A magnetic ring, 16 × 28.6 × 1 mm and about 2 g, must turn with the output tube of a robot joint, so that a reader can see the output's angle. Measure from the tube's rear end, forwards. The tube is 7.48 mm in diameter for its first 8 mm, then widens. The ring's rear face belongs at 6.0 mm and must be adjustable forwards by 0.2 mm, as the reader's gap is only 0.3 mm. A circuit board with a 12.5 mm hole comes later, at 3.2 to 4.8 mm. The cover lies 0.5 mm behind the tube's end. In front, a rotor spins with a dish 30 mm wide, whose floor is at 8.5 mm. The housing wall starts at 4.5 mm; behind that, tools can reach in from the side before the board is fitted. The place is dry, the speed 30 rpm. We need 1,200 a year.

The ring has to be set to a height and then stay there, so I use a plain 7.5 mm bore that slides on the tube, locked by two M2 set screws at right angles. They sit 1.8 mm from the rear end, where a key reaches them from the side before the board is on. The sleeve is 11.5 mm across. Its 2 mm wall takes the whole of a 2 mm long screw, about five turns of thread, and leaves 0.5 mm to the board's hole.

At the front a plate 0.8 mm thick and 28.6 mm across backs the ring, and a 15.97 mm step centres it for bonding. The hub is 7.8 mm long. Moved fully forward, it still clears the rotor's dish by 0.5 mm.

It is turned from free-cutting steel bar, parted off and tapped across. Steel suits the small threads, which are loosened whenever the gap is reset.

The part in build123d (millimetres):

```python
"""Tube hub A. Carries the output's code ring. It is set to height by a gauge; its set screws lie behind the housing, in reach of a key"""

import math
from collections import namedtuple
from build123d import *

Bolts = namedtuple("Bolts", "thread length circle angles")  # screws or pins, or their holes of that depth
Ring = namedtuple("Ring", "bore od width")
Fins = namedtuple("Fins", "count first pitch width depth")
Window = namedtuple("Window", "angle width top inner")  # open toward the seam; it begins at z = top and radius = inner
Socket = namedtuple("Socket", "width top bottom face tail places")  # places: (angle, sideways offset)


def even(count, first=0):
    return tuple(first + k * 360 / count for k in range(count))


SIZES = dict(
    # Outside
    place=((0, 12.5), (92.2, 11), (196, 4.5), (322.9, -0.5)),  # x of the axis, y of the rear face
    diameter=(60, 70, 84, 110),
    length=(52, 57, 67, 79),
    bore=(6, 8, 10, 11),
    seam=(6.5, 11.5, 12, 16),  # cover to housing
    front_seam=(48, 41.5, 57, 72.5),  # housing to gear housing
    fins=(Fins(4, 12, 2.75, 1.1, 0.8), Fins(5, 17, 4.5, 2.5, 1.2), None, Fins(6, 31.5, 4.4, 2, 1.5)),
    cover_screws=(Bolts(1.6, 8, 55.2, even(4, 24.5)), Bolts(1.6, 12, 65, even(4, 40)),
                  Bolts(2, 14, 79.6, even(4, 60)), Bolts(2.5, 18, 104.8, even(12, 15))),
    cover_sink=(1.7, 2.4, 2.2, 2.7),  # depth of the cover screws' seats
    scalloped=(False, False, True, True),  # these seats are open to the rim
    front_screws=(Bolts(2, 5, 55, even(4, 80)), Bolts(2, 12, 65.6, even(4, 64)),
                  Bolts(2, 10, 79.6, even(16, 11.25)), Bolts(3, 8, 104.4, even(12, 15))),
    front_notch=(2.2, 7, 4, 4),  # depth of the notches that they sit in
    front_notch_width=(4.3, 5, 5, 6),
    # The windows and sockets on the far side of B and D pass power and bus on
    windows=((Window(3, 10, 0, 19.6), Window(183, 10, 0, 19.6), Window(-15.5, 9.5, 1.5, 22)),
             (Window(0, 11, 1.5, 27), Window(180, 11, 1.5, 27)),
             (Window(3.5, 21.5, 2.5, 32),),
             (Window(1.5, 13, 7, 45), Window(181.5, 13, 7, 45), Window(60, 17, 9, 45), Window(90, 12, 9, 45))),
    power_socket=(Socket(9.2, 0.1, 5.2, 29.4, 4.5, ((3, 0), (183, 0))),
                  Socket(10, 2, 9.2, 34.3, 5, ((0, 0), (180, 0))),
                  Socket(9.4, 3, 8.6, 40.5, 6, ((3.5, 5.2), (3.5, -5.2))),
                  Socket(10, 7.3, 14.8, 54.3, 5, ((1.5, 0), (181.5, 0)))),
    service_socket=(Socket(4.6, 2, 5.2, 29.2, 2.4, ((-15.5, 0),)), None, None, Socket(10, 9.3, 14.5, 52, 4, ((90, 0),))),
    signal_socket=(None, None, None, Socket(15, 9.3, 14.5, 51.5, 4, ((60, 0),))),
    # Cover, board and carrier
    cover_plate=(1.5, 1.5, 2, 2),
    cavity=(50, 60, 73, 98),
    board_z=(5.2, 5.2, 6, 10.5),
    mosfet=((3.3, 3.3), (3.3, 3.3), (3.3, 3.3), (5, 6)),
    mosfet_pitch=(4.3, 4.3, 4.3, 6.5),
    mosfet_row=(16.4, 20.5, 25, 36.5),  # below the axis
    standoff=((2, 5, 4), (2, 5, 4), (2.5, 6, 5), (2.5, 6, 5)),  # thread, stud, across flats
    carrier_flange=(1.2, 1.2, 1.5, 1.5),
    carrier_pilot=(1.3, 1.3, 1.5, 1.5),
    # Encoders
    code_pole=(1.28, 1.28, 1.5, 1.5),  # pole width of the output ring's master track
    inner_code=(Ring(16, 28.6, 1), Ring(16, 28.6, 1), Ring(20.5, 33.5, 1), Ring(20.5, 33.5, 1)),
    outer_code=(Ring(32, 37, 1), Ring(38, 44, 1), Ring(42, 48, 1), Ring(42, 48, 1)),
    # Brake
    brake_od=(36, 44, 52, 64),
    brake_length=(6.5, 7.5, 9, 12),
    brake_leaf=(0.8, 0.9, 1.2, 1.6),  # thickness of armature, disc and end plate
    brake_pole=(1.7, 1.2, 1.2, 3),  # the iron inside the coil
    brake_back=(1, 1, 1, 2),  # and behind it
    brake_screws=(Bolts(2, 4, 32, even(3, 30)), Bolts(2, 4, 39, even(3, 30)),
                  Bolts(2.5, 5, 46, even(3, 30)), Bolts(3, 6, 56, even(3, 30))),
    brake_sink=(1.3, 1.3, 1.8, 1.5),  # their heads stay clear of the rotor hub
    # Motor
    stator_od=(50, 60, 70, 98),
    stator_bore=(35, 43, 51, 74),
    stator_z=(22.4, 23.4, 26.2, 32),
    stack=(4, 6.5, 8, 12),
    end_winding=(3, 3, 3.5, 4),
    slots=(24, 18, 24, 24),
    poles=(22, 16, 22, 22),
    rotor_bore=(26, 33, 40, 66),
    wire=(1.2, 1.4, 1.6, 2),
    # Bearings and seals
    rear_bearing=(Ring(12, 18, 4), Ring(15, 21, 4), Ring(17, 23, 4), Ring(20, 27, 4)),  # 6701 to 6704
    front_bearing=(Ring(20, 27, 4), Ring(25, 32, 4), Ring(30, 37, 4), Ring(35, 44, 5)),  # 6704 to 6707
    tube_bearing=(Ring(8, 12, 3.5), Ring(10, 15, 4), Ring(12, 18, 4), Ring(15, 21, 4)),  # MR128, 6700 to 6702
    spring_strip=(0.3, 0.35, 0.35, 0.4),  # thickness of the wave spring behind the rear bearing
    spring_free=(0.95, 1, 1.15, 1.25),  # its free height
    preload=(23, 25, 25, 26),  # its force as fitted, N
    output_bearing=(Ring(25, 41, 8), Ring(30, 46, 8), Ring(30, 55, 10), Ring(50, 80, 13)),  # crossed rollers
    roller=(3, 3, 3.8, 4.9),
    output_seal=(Ring(30, 37, 4), Ring(35, 42, 4), Ring(40, 47, 4), Ring(60, 70, 5)),
    tube_seal=(Ring(8, 12, 3), Ring(10, 14, 3), Ring(12, 16, 3), Ring(15, 21, 3)),
    input_seal=(Ring(22, 28, 4), Ring(28, 35, 4), Ring(32, 42, 4), Ring(38, 48, 4)),
    plate=(3, 3, 3, 4),  # thickness of the bearing plate
    nut=(2.5, 2.5, 2.5, 3.5),  # of the output bearing's nut
    nut_od=(31, 36, 36, 58),
    nut_pitch=(0.5, 0.5, 0.5, 0.75),
    # Reducer, ordered with the maker's own hole patterns
    gear_size=(14, 20, 25, 32),  # pitch circle in tenths of an inch
    gear_bore=(50.4, 62, 76, 98.4),  # of the housing, round the reducer
    ratio=(101, 101, 101, 121),
    teeth_width=(4.5, 6, 7, 9),
    spline_flange=(3, 4, 5, 7),
    spline_collar=(38, 53.4, 66, 84),
    cup_length=(11, 14, 17, 22),
    cup_boss=(Ring(11, 23, 2), Ring(16, 30, 2.4), Ring(16, 32, 3), Ring(26, 48, 3)),
    clamp_ring=(1.21, 1.52, 1.52, 2.28),  # sheet thickness
    spline_screws=(Bolts(2, 10, 44, even(8)), Bolts(2, 10, 58, even(12, 4)), Bolts(2, 12, 71.4, even(16)), Bolts(3, 16, 90.5, even(12))),
    spline_pins=(Bolts(2.5, 6, 44, even(2, 22.5)), Bolts(2, 8, 58, even(2, 19)), Bolts(2.5, 10, 71.4, even(2, 11.25)), Bolts(3, 12, 90.5, even(4, 15))),
    cam_screws=(Bolts(2, 4, 16, even(4, 45)), Bolts(2, 6, 20, even(4, 45)), Bolts(2.5, 6, 24, even(4, 45)), Bolts(3, 8, 28, even(4, 45))),
    cup_screws=(Bolts(2.5, 6, 17, even(6, 30)), Bolts(3, 8, 23, even(8, 22.5)), Bolts(4, 10, 23, even(8, 22.5)), Bolts(4, 10, 40, even(12, 15))),
    # At 400 N/mm2 in shear these alone carry 33, 130, 130 and 400 N m
    cup_pins=(Bolts(2.5, 6, 17, even(2)), Bolts(3, 8, 23, even(4)), Bolts(3, 8, 23, even(4)), Bolts(4, 10, 40, even(4))),
    # Output side
    nose_od=(50, 56, 67, 94),  # the pilot for the fixed link
    retainer_screws=(Bolts(1.6, 5, 46.4, even(8, 35)), Bolts(2, 6, 52, even(8, 19)), Bolts(2.5, 8, 62, even(8, 22.5)), Bolts(3, 10, 87, even(12, 15))),
    mount_holes=(Bolts(2.5, 4, 55.5, even(8, 12.5)), Bolts(3, 6, 63, even(8, 41.5)), Bolts(3, 6, 75, even(16)), Bolts(4, 6.5, 103, even(24, 7.5))),
    recess=(12.2, 16.2, 16.2, 32),  # in the output face: it takes the tube's collar, and saves weight
    recess_depth=(1, 9, 9, 20),
    output_holes=(Bolts(3, 5, 19.5, even(6)), Bolts(3, 5, 24.5, even(8)), Bolts(4, 6, 24, even(8)), Bolts(5, 8, 41, even(12))),
    output_pins=(Bolts(3, 5, 19.5, even(2, 30)), Bolts(3, 5, 24.5, even(4, 22.5)), Bolts(3, 6, 24, even(4, 22.5)), Bolts(4, 7, 44, even(4, 15))),
    # Ratings in N m, rpm, A and kg
    rated=(6.8, 22, 38, 144),
    peak=(13, 45, 66, 220),
    rpm=(30, 30, 30, 25),
    payload=(3, 7, 12, 30),
    # The short cup sets' own: rated at 2000 rpm, limit for the average, limit for repeated peaks. The joint's rated torque stays under the second
    gear_torque=((5.4, 7.7, 19), (28, 34, 57), (47, 75, 110), (96, 151, 233)),
    motor_torque=(0.12, 0.32, 0.6, 1.8),  # times the ratio and 70 % gives the rated torque or more
    motor_amps=(1.7, 3.5, 6, 13),
    brake_torque=(0.13, 0.45, 0.66, 1.9),  # times the ratio gives the peak torque or more
    brake_watts=(3, 6, 6, 10),
)
EDGE = 0.3  # lead-in chamfer
BREAK = 0.15  # broken edge
SLIP = 0.03  # play of a bonded seat
JOURNAL_PLAY = 0.005  # of a ground one
PRESS = 0.01  # interference of a ball bearing's ring
CLAMP_GAP = 0.2  # stays open under the retainer, whose bearing is up to 0.12 under its width
NUT_GAP = 0.1  # between the bearing nut and the cup
PIN_SUNK = 0.6
AIR = 0.5  # least room between turning and standing faces
BOARD = 1.6
MOSFET_HEIGHT = 1
PAD_GAP = 1.5
STANDOFF = 6
STANDOFF_ANGLES = (38, 150, 210, 330)  # uneven: carrier and board fit one way only
COVER_PIN = (2, 6, 270)  # the dowel that keys the cover: diameter, length, angle
BOARD_SCREW = 5
OUTPUT_READER_ROOM, MOTOR_READER_ROOM = 1.2, 1.7  # board to code ring: a reader of 0.9 or 1.1 and its air gap
CODE_PAIRS, TRACK_PITCH = 32, 3.6  # of the output ring: pole pairs of the master track, and from there to the nonius track
HUB_PLATE = 0.8
HUB_SET = 0.2  # the tube hub can be set forward by so much
SPANNER_HOLE = 1.5  # for a pin spanner, in the rotor hub and the bearing nut
SET_SCREW = 2
SET_SCREW_Z = 1.8
SET_SCREW_ANGLES = (0, 90)
CARRIER_LIP = 1.2
SPRING = 0.6  # the wave spring's fitted height; pressed flat on the carrier's lip, it is the rotor's rear stop
BRAKE_PLAY = 0.05  # each side of the disc, with the brake open
PLUG_FLANGE = (1.5, 0.8)
SOCKET_FLOOR = 1.5
LEAD_ROOM = 0.4
PEG = 2.4
PEG_SUNK = 2.5
POLE_SETBACK = 1.9
STATOR_GLUE = 0.05
ROTOR_WEB, ROTOR_STOP = 3, 0.7
PLATE_LIP = 0.8
REAR_COLLAR = 1
CAM_SETBACK, CAM_PILOT = 0.3, 1
BEARING_PROUD = 1.5  # the output bearing beyond its seat: it centres the retainer
SEAL_SHOULDER = 0.7
FLANGE_PROUD = 3  # the pilot for the moving link


class Module:
    """One column of SIZES, and the stations and diameters that follow from it."""

    def __init__(self, letter):
        s = self
        s.letter = letter
        for name, values in SIZES.items():
            setattr(s, name, values["ABCD".index(letter)])

        # Cover and electronics
        s.land_z = s.board_z - MOSFET_HEIGHT - PAD_GAP
        s.land_edge = s.mosfet_row - s.mosfet[1] / 2 - 0.7
        s.pocket = s.cavity - 1
        s.rear_bore = s.cavity + 2
        s.board_od = s.cavity - 1
        s.board_front = s.board_z + BOARD
        s.pole_radius = s.board_od / 2 - s.power_socket.tail + POLE_SETBACK
        s.carrier_z = s.board_front + STANDOFF
        s.carrier_od = s.stator_od - 0.4
        s.plug_radius = s.stator_od / 2 - 3.7
        s.standoffs = Bolts(s.standoff[0], s.standoff[1], 2 * s.plug_radius, STANDOFF_ANGLES)
        s.board_screws = s.standoffs._replace(length=BOARD_SCREW)
        s.cover_pin = Bolts(*COVER_PIN[:2], (s.rear_bore + s.diameter) / 2, COVER_PIN[2:])
        s.cover_pin_proud = (1 - PIN_SUNK) * s.cover_pin.length
        s.plug_z = s.board_front + SOCKET_FLOOR

        # Tube and encoders
        s.tube = s.tube_bearing.bore
        s.tube_end = s.tube - 0.5
        s.tube_seat = s.tube + 1
        s.tube_collar = s.tube + 4
        s.tube_z = s.cover_plate + AIR
        s.hub_sleeve = s.tube_end + 2 * SET_SCREW
        s.board_bore = s.hub_sleeve + 2 * AIR
        s.inner_code_z = s.board_front + OUTPUT_READER_ROOM
        s.outer_code_z = s.board_front + MOTOR_READER_ROOM
        s.output_reader = CODE_PAIRS * s.code_pole / math.pi - TRACK_PITCH / 2  # radius
        s.motor_reader = (s.outer_code.bore + s.outer_code.od) / 4
        s.hub_front = s.inner_code_z + s.inner_code.width + HUB_PLATE
        s.tube_step_z = s.hub_front + HUB_SET
        s.shaft_z = s.tube_step_z + AIR
        s.hub_holes = Bolts(SPANNER_HOLE, 0, s.rear_bearing.bore + 9, even(2))

        # Carrier, rear bearing and brake
        s.ledge_z = s.carrier_z + s.carrier_flange
        s.ledge_bore = s.stator_od - 12
        s.plug_front = s.ledge_z + PLUG_FLANGE[1]
        s.spring_z = s.carrier_z + CARRIER_LIP
        s.rear_bearing_z = s.spring_z + SPRING
        s.rear_bearing_front = s.rear_bearing_z + s.rear_bearing.width
        s.rear_journal = s.rear_bearing.bore - JOURNAL_PLAY
        s.carrier_boss = s.rear_bearing.od + 3
        s.brake_z = s.ledge_z + s.carrier_pilot
        s.brake_front = s.brake_z + s.brake_length
        s.armature_z = s.brake_front - 3 * s.brake_leaf - 2 * BRAKE_PLAY
        s.brake_disc_z = s.armature_z + s.brake_leaf + BRAKE_PLAY
        s.brake_seat = s.rear_bearing.bore + 4
        s.brake_flats = s.rear_bearing.bore + 2

        # Motor and front bearing
        s.housing_bore = s.stator_od + STATOR_GLUE
        s.ledge_front = s.stator_z - s.end_winding - s.wire - LEAD_ROOM
        s.peg = Bolts(PEG, PEG_SUNK, 2 * s.plug_radius, (180 / s.slots,))
        s.stator_front = s.stator_z + s.stack
        s.web_z = s.stator_front - ROTOR_WEB
        s.web_front = s.stator_front + ROTOR_STOP
        s.front_bearing_z = s.web_front + AIR
        s.front_bearing_front = s.front_bearing_z + s.front_bearing.width
        s.front_journal = s.front_bearing.bore + PRESS
        s.input_seal_z = s.front_bearing_front + PLATE_LIP

        # Reducer
        s.pitch_circle = s.gear_size * 2.54
        s.spline_od = s.gear_bore - 0.4
        s.cam_z = s.input_seal_z + s.input_seal.width + AIR
        s.teeth_z = s.cam_z - CAM_SETBACK
        s.spline_z = s.teeth_z + REAR_COLLAR
        s.plate_z = s.spline_z - s.plate
        s.cam_front = s.teeth_z + s.teeth_width
        s.shaft_front = s.cam_z + CAM_PILOT
        s.tube_bearing_z = s.shaft_front - s.tube_bearing.width
        s.tube_seal_z = s.tube_bearing_z - EDGE - s.tube_seal.width
        s.gear_z = round(s.spline_z + s.spline_flange, 2)
        s.pin_depth = PIN_SUNK * s.spline_pins.length
        s.cup_front = round(s.teeth_z + s.cup_length, 2)
        s.clamp_z = s.cup_front - s.cup_boss.width - s.clamp_ring
        s.cup_pin_depth = s.cup_pins.length - s.cup_boss.width + 0.2

        # Output
        s.nut_z = s.cup_front + NUT_GAP
        s.output_bearing_z = s.nut_z + s.nut
        s.output_bearing_front = s.output_bearing_z + s.output_bearing.width
        s.output_journal = s.output_bearing.bore - JOURNAL_PLAY
        s.roller_circle = (s.output_bearing.bore + s.output_bearing.od) / 2 - 0.4
        s.nut_holes = Bolts(SPANNER_HOLE, 0, (s.nut_od + s.output_bearing.bore) / 2, even(4, 45))
        s.nose_z = round(s.output_bearing_front - BEARING_PROUD, 2)
        s.retainer_z = s.nose_z + CLAMP_GAP
        s.output_seal_z = s.output_bearing_front + SEAL_SHOULDER
        s.retainer_front = s.output_seal_z + s.output_seal.width + EDGE
        s.output_z = s.retainer_front + FLANGE_PROUD
        s.recess_z = s.output_z - s.recess_depth

        # The faces that the screws' heads bear on
        s.front_seat = s.length - s.front_notch
        s.brake_seat_z = s.carrier_z + s.brake_sink
        s.cam_seat = s.cam_front - s.cam_screws.thread
        s.retainer_seat = min(s.retainer_front - s.retainer_screws.thread - 0.2, s.nose_z + s.retainer_screws.length - 1.5 * s.retainer_screws.thread)


A, B, C, D = MODULES = [Module(letter) for letter in "ABCD"]
UP = (Align.CENTER, Align.CENTER, Align.MIN)


def outline(origin, *corners):
    """The closed half section (radius, z) through corners (diameter, station[, chamfer]), with z = 0 at that origin."""
    points = [(c[0] / 2, round(c[1] - origin, 4)) for c in corners]
    result = []
    for k, corner in enumerate(corners):
        r, z = points[k]
        if len(corner) == 2:
            result.append((r, z))
            continue
        for other in (points[k - 1], points[(k + 1) % len(points)]):
            share = corner[2] / math.dist(other, (r, z))
            result.append((r + (other[0] - r) * share, z + (other[1] - z) * share))
    return result


def half_section(points):
    with BuildSketch(Plane.XZ) as sketch:
        with BuildLine():
            Polyline(*points, close=True)
        make_face()
    return sketch.sketch


def tube_hub_outline(s):
    ring, z = s.inner_code, s.inner_code_z
    return outline(s.tube_z, (s.tube_end, s.tube_z, BREAK), (s.hub_sleeve, s.tube_z, EDGE), (s.hub_sleeve, z), (ring.bore - SLIP, z, BREAK),
                   (ring.bore - SLIP, z + ring.width), (ring.od, z + ring.width), (ring.od, s.hub_front), (s.tube_end, s.hub_front))


s = A

with BuildPart() as hub:
    revolve(half_section(tube_hub_outline(s)), Axis.Z)
    with Locations(*[Pos(0, 0, SET_SCREW_Z) * Rot(0, 0, -angle) * Rot(0, 90, 0) for angle in SET_SCREW_ANGLES]):
        Cylinder(SET_SCREW / 2, s.hub_sleeve, align=UP, mode=Mode.SUBTRACT)

result = hub.part
```
